- Role: the loose half of a split pinion. Springs turn it against the fixed half until both flanks of the mating gear are touched.
- Datum: the parting face between the halves, z = 0.
- Journal on the fixed half: 21.97 mm, ground, from z = 0 to an end washer, 26 mm across, at z = 13.9.
- Mesh: module 1, 20°, 68 teeth like the fixed half; the gear's teeth end at z = 4.5.
- Springs: six, 5 mm across, tangential at 22 mm radius, half sunk in each part. Free length 16 mm, fitted 12 mm, 28 N each.
- Turn to take up the play: about 0.1 mm at the teeth.
- A 3 mm pin at 28.5 mm radius, midway between two springs, holds the halves wound up.
- Greased, in a case 72 mm across; 800 a year.

Six springs of 28 N at 22 mm give 3.7 N m, or 109 N at the teeth. That is light for 4.5 mm of face width, so what matters is that the ring turns freely and stays square.

The 22 mm bore is ground and has 0.03 mm of play on the journal. Teeth 4.5 mm wide would guide the ring poorly, so a hub 30 mm across carries the bore on to z = 13.7. That makes the guide three times as long as the teeth and leaves 0.2 mm of end play under the washer.

The six pockets mirror those of the fixed half, 2.6 mm deep. Their loaded ends are set back 0.06 mm, and the turn that takes up the play lets the springs out by as much again. They end up 12.12 mm long and lose 0.8 N each, or 3%, which does no harm. A 3 mm hole passes the winding pin.

I use 42CrMo4, tempered before cutting, with teeth finish-hobbed from the ground bore and then nitrided, so a quench can't distort the thin ring.

CAD program (FreeCAD, mm):

```python
"""J6 pinion ring. The loose half of the split pinion. The parting face, z = 0 in the brief, lies here at z = 14.1."""

import math
import FreeCAD as App
import Part
from FreeCAD import Vector

Z = Vector(0, 0, 1)
J6_SHOULDER, J6_SHAFT_END = 9.6, 28
BACKLASH = 0.05
J6_PINION_TEETH = 68
J6_FACE = 9
J6_HUB_D, J6_TAKE_UP = 22, 1.9 * BACKLASH  # springs turn the pinion's loose half so far on the pitch circle, till both flanks bear
J6_RING_PLAY = 0.2
GEAR_SPRING = {"outer": 5, "free_length": 16, "fitted_length": 12}
GEAR_SPRINGS, GEAR_SPRING_R = 6, 22


def bevelled(corners, size):
    """Chamfers each outer corner of a turned profile that runs anticlockwise."""
    spots, result = [Vector(r, 0, z) for r, z in corners], []
    for k, here in enumerate(spots):
        before, after = spots[k - 1], spots[(k + 1) % len(spots)]
        if (here - before).cross(after - here).y < 0:
            result += [here + (other - here).normalize() * size for other in (before, after)]
        else:
            result.append(here)
    return result


def gear_teeth(module, teeth, start, end):
    """A prism with 20 degree involute teeth, with a tooth on x."""
    pitch, angle = module * teeth / 2, math.radians(20)
    base, root, tip = pitch * math.cos(angle), pitch - 1.25 * module, pitch + 1.1 * module
    low = max(base, root + 0.1)

    def flank(r, side, k):
        rolled = math.acos(min(1, base / r))
        half = (math.pi / 2 - BACKLASH) / teeth + math.tan(angle) - angle - math.tan(rolled) + rolled
        turn = 2 * math.pi * k / teeth + side * half
        return Vector(r * math.cos(turn), r * math.sin(turn), start)

    edges = []
    for k in range(teeth):
        edges += [
            Part.LineSegment(flank(root, -1, k), flank(low, -1, k)).toShape(),
            Part.Arc(*(flank(r, -1, k) for r in (low, pitch, tip))).toShape(),
            Part.LineSegment(flank(tip, -1, k), flank(tip, 1, k)).toShape(),
            Part.Arc(*(flank(r, 1, k) for r in (tip, pitch, low))).toShape(),
            Part.LineSegment(flank(low, 1, k), flank(root, 1, k)).toShape(),
            Part.LineSegment(flank(root, 1, k), flank(root, -1, (k + 1) % teeth)).toShape(),
        ]
    return Part.Face(Part.Wire(edges)).extrude(Z * (end - start))


def spring_pockets(parting):
    """In the parting of the split pinion: each half bears on one end of each spring. A pin through both holds them wound up while the gear goes in."""
    half, deep = GEAR_SPRING["fitted_length"] / 2, GEAR_SPRING["outer"] / 2 + 0.1
    turned = round(2 * J6_TAKE_UP * GEAR_SPRING_R / J6_PINION_TEETH, 2)
    low, high = -half - turned, GEAR_SPRING["free_length"] - half
    pocket = Part.makeBox(9, high - low, deep + 0.5, Vector(GEAR_SPRING_R - 4.5, low, parting - 0.5))
    upright = [e for e in pocket.Edges if abs(e.Vertexes[0].Z - e.Vertexes[1].Z) > 1]
    pocket = pocket.makeFillet(2, upright)
    pockets = [pocket.rotated(Vector(), Z, 360 * k / GEAR_SPRINGS) for k in range(GEAR_SPRINGS)]

    # hole for the winding pin
    t = math.radians(180 / GEAR_SPRINGS)
    spot = Vector(57 / 2 * math.cos(t), 57 / 2 * math.sin(t), parting - 0.5)
    return pockets + [Part.makeCylinder(3 / 2, J6_FACE / 2 + 1.5, spot)]


J6_RING_FACE = (J6_SHOULDER + J6_FACE / 2, J6_SHOULDER + J6_FACE)
bore, rim, hub = J6_HUB_D / 2, (J6_PINION_TEETH + 2) / 2, (J6_HUB_D + 8) / 2
bottom, step, top = J6_RING_FACE[0], J6_RING_FACE[1], J6_SHAFT_END - J6_RING_PLAY
J6_PINION_RING = bevelled([(bore, bottom), (rim, bottom), (rim, step), (hub, step), (hub, top), (bore, top)], 0.3)

section = Part.Face(Part.makePolygon(J6_PINION_RING + J6_PINION_RING[:1]))
section.rotate(Vector(), Z, 180 / J6_PINION_TEETH)  # keeps the seam between two teeth
half = section.revolve(Vector(), Z, 360)
half = half.common(gear_teeth(1, J6_PINION_TEETH, bottom - 1, top + 1))
half = half.cut(spring_pockets(bottom))

result = half
Part.show(result)
```
